Steel on steel makes a harsh end stop. At both ends of a robot elbow's stop bar a cushion is wanted between bar and lug.
- Backing: the flat end of the bar, 40 wide and 30 high. The lowest 4 lie in a slot, so 26 are free.
- Opposite: a flat iron lug that arrives squarely at one end of travel, a little aslant at the other. Its position can be set to suit the cushion's thickness.
- Job: soften a slow overrun. Under the drive's full push of 44.7 kN it may flatten and be replaced.
- 0 to 45 °C, traces of grease.
- 400 a year.

Polyurethane takes blows and grease better than ordinary rubber. The pad is a plain block, 38 × 25 × 12, milled from sheet; for 400 a year a mould isn't worth having.

Its face uses nearly all of the bar's free end: 1 mm in from each side, and 25 of the 26 free in height, so at rest it stands 1 mm clear of the slot's shoulder. Once squeezed by about 1 mm it bulges that far and rubs there, so that edge is the one to watch for wear. There are no holes. A screw head would be the first thing that the lug meets, so the pad is glued on. Corners of radius 2 keep the edges from tearing as it bulges.

At full push the pressure is 44,700 / (38 × 25) = 47 MPa. That flattens the pad, so it cushions only the slow approach and the steel behind it does the holding. How often it survives that has to be tested.

The model, in CadQuery:

```python
"""J3 buffer."""

import cadquery as cq

J3_STOP = 40
J3_BUFFER_T, J3_BUFFER_H = 12, 25

result = (
    cq.Workplane("XY")
    .rect(J3_STOP - 2, J3_BUFFER_H)
    .extrude(J3_BUFFER_T)
    .edges("|Z")
    .fillet(2)
)
```
